The compass of a spraying drone is disturbed by the heavy battery leads that run below the electronics tray. It has to stand well above them.

- Datum: the tray's top face.
- The compass is a round puck, 46 mm wide, 13 mm high and 30 g in mass, with a flat underside for foam tape.
- Its underside must be at least 40 mm above the tray.
- The dome over it has its ceiling at 76 mm.
- One M4 x 10 screw comes up through the tray, which is 1.5 mm thick.
- The flight controller's plate ends 13 mm from the stand's axis.
- Nothing magnetic may lie within 30 mm of the compass.
- Shocks reach 6 g.

The yearly number is 200.

Height is the point of this part, so I make it 48 mm. The puck's top is then at 61 mm, with 15 mm free under the dome. Aluminium 6061 is not magnetic and turns cleanly from bar in one chucking.

The load is tiny: 30 g at 6 g is 1.8 N. An 8 mm stem is ample, but both ends need more width, the upper one for the tape and the lower one to stand firm on thin sheet. Each end is an 18 mm disc with a 2 mm rim, and a cone leads from it to the stem. The foot's 9 mm radius leaves 4 mm to the flight controller's plate.

The M4 thread is 11 mm deep. The screw enters 8.5 mm, so it cannot bottom before it clamps the tray.

CAD program (build123d, mm):

```python
"""Compass stand."""

from math import sqrt
from build123d import *

PITCH = {3: 0.5, 4: 0.7, 6: 1.0, 8: 1.25}
DECK_POST_THREAD = 11
STAND_D = 18
STAND_STEM = 8
STAND_HEIGHT = 48
STAND_RIM = 2


def outline(points, plane=Plane.XY, radius=0):
    """A polygon on a plane, with rounded corners if a radius is given."""
    with BuildSketch(plane) as sketch:
        with BuildLine():
            Polyline(*points, close=True)
        make_face()
        if radius:
            fillet(sketch.vertices(), radius)
    return sketch.sketch


def half_section(points):
    """A turned piece's half section, as (radius, z)."""
    return outline(points, Plane.XZ)


def holes(places, d, start, end):
    """Round holes along z."""
    with Locations(*[(x, y, (start + end) / 2) for x, y in places]):
        Cylinder(d / 2, abs(end - start), mode=Mode.SUBTRACT)


def tapped(places, d, start, end, pitch=None):
    """Blind threads along z, with the core drilled two pitches further."""
    pitch = pitch or PITCH[d]
    holes(places, d, start, end)
    holes(places, round(d - pitch, 1), start, end + (2 if end > start else -2) * pitch)


STAND_FLARE = (STAND_D - STAND_STEM) / 2 * sqrt(3)
STAND_OUTSIDE = [(STAND_D / 2, 0), (STAND_D / 2, STAND_RIM), (STAND_STEM / 2, STAND_RIM + STAND_FLARE),
                 (STAND_STEM / 2, STAND_HEIGHT - STAND_RIM - STAND_FLARE), (STAND_D / 2, STAND_HEIGHT - STAND_RIM), (STAND_D / 2, STAND_HEIGHT)]

with BuildPart() as stand:
    revolve(half_section([(0, 0), *STAND_OUTSIDE, (0, STAND_HEIGHT)]), Axis.Z)
    tapped([(0, 0)], 4, 0, DECK_POST_THREAD)

result = stand.part
```
